- One of two legs that hold a robot's head above an upright plate; this one is on the robot's right.
- Datum: centre line, front face of the upright plate, underside of the head; x right, y forward, z up, in mm.
- Head: flat underside at z 0, M3 threads at x 21 and 43, y 17.5.
- Upright plate: top edge z −31; M3 threads at (45.1, −54) and (40.3, −38) in x and z.
- Cable grommet in that plate: 16 mm across, centred on x 13, z −53; keep it free.
- Console cover in front: top z −65, ending at y 5.
- People push the head: 15 N on this leg, fore or aft, at z 138.
- Indoors, in full view. 40 a year.

A push of 15 N at z 138 bends the leg most at its upper screw into the plate, where the hole narrows it: 15 x 176 mm / 92 mm³ = 29 MPa. That suits a strip of 5052-H32, 4 mm thick and 38 mm wide, with ample reserve for rougher hands.

It is laser-cut with one bend. The top turns forward into a 28 mm tab under the head, with two clearance holes for M3.

Below the bend the strip leans outwards by 17 degrees. A straight one would half cover the cable grommet; leaning, it passes about 4 mm beside it, and the feet stand wider than the head's screws. The foot ends 1 mm above the console cover's top.

Three holes follow the slope. The lower two take the screws into the plate; the third stays free. The leg is tumbled and anodised, since it is seen from all sides.

The part in CadQuery (millimetres):

```python
"""Right neck leg. Here x runs left and y rearward; the brief's datum lies at x 0, y 63.5, z 407."""

from math import radians, tan
import cadquery as cq

SIDES = (1, -1)  # left, right
CLEAR = {2: 2.4, 3: 3.6, 4: 4.8, 5: 5.5, 6: 6.6}  # ISO 273 clearance holes; coarse for M3 and M4, which join bent pieces
SHEET, THIN, PLATE, HEAVY = 2, 1.5, 3, 4  # sheet thicknesses
BEND_R = {THIN: 1.5, SHEET: 2, PLATE: 4, HEAVY: 5}  # inside radii
SCANNER_WIDTH = 155
SCANNER_DEPTH = 156
SCANNER_Y = -15
BACK_Y = SCANNER_Y + SCANNER_DEPTH - SCANNER_WIDTH / 2
CONSOLE_TOP = 340
NECK_LEAN, NECK_WIDTH, NECK_X, NECK_TAB = 17, 38, 32, 28
NECK_HOLES = (353, 369, 386)
FACE_Z = 407
CHIN_SCREWS = [(NECK_X + s * 11, 46) for s in SIDES]

NECK_TOP = FACE_Z - HEAVY - BEND_R[HEAVY] - 2
NECK_SPOTS = [(NECK_X + (NECK_TOP - z) * tan(radians(NECK_LEAN)), z) for z in NECK_HOLES]


def make_left_neck_leg():
    """A leaning strip with a tab under the chin."""
    half, foot = NECK_WIDTH / 2, CONSOLE_TOP + SHEET + 1
    section = [
        (BACK_Y, NECK_TOP),
        (BACK_Y, FACE_Z),
        (BACK_Y - NECK_TAB, FACE_Z),
        (BACK_Y - NECK_TAB, FACE_Z - HEAVY),
        (BACK_Y - HEAVY, FACE_Z - HEAVY),
        (BACK_Y - HEAVY, NECK_TOP),
    ]
    tab = (
        cq.Workplane("YZ", origin=(NECK_X, 0, 0))
        .polyline(section)
        .close()
        .extrude(half, both=True)
        .edges("|X and >Y and >Z")
        .fillet(BEND_R[HEAVY] + HEAVY)
        .edges(cq.selectors.NearestToPointSelector((NECK_X, BACK_Y - HEAVY, FACE_Z - HEAVY)))
        .fillet(BEND_R[HEAVY])
    )
    spread = NECK_X + (NECK_TOP - foot) * tan(radians(NECK_LEAN))
    back = cq.Workplane("XZ", origin=(0, BACK_Y, 0))
    strip = (
        back.polyline([(NECK_X - half, NECK_TOP), (spread - half, foot), (spread + half, foot), (NECK_X + half, NECK_TOP)])
        .close()
        .extrude(HEAVY)
        .edges("|Y and <Z")
        .fillet(2)
    )
    neck_holes = (
        cq.Workplane("XZ", origin=(0, BACK_Y, 0))
        .pushPoints(NECK_SPOTS)
        .circle(CLEAR[3] / 2)
        .extrude(HEAVY)
    )
    chin_holes = (
        cq.Workplane("XY", origin=(0, 0, FACE_Z))
        .pushPoints(CHIN_SCREWS)
        .circle(CLEAR[3] / 2)
        .extrude(-HEAVY)
    )
    return tab.union(strip).cut(neck_holes).cut(chin_holes)


result = make_left_neck_leg().mirror("YZ")
```
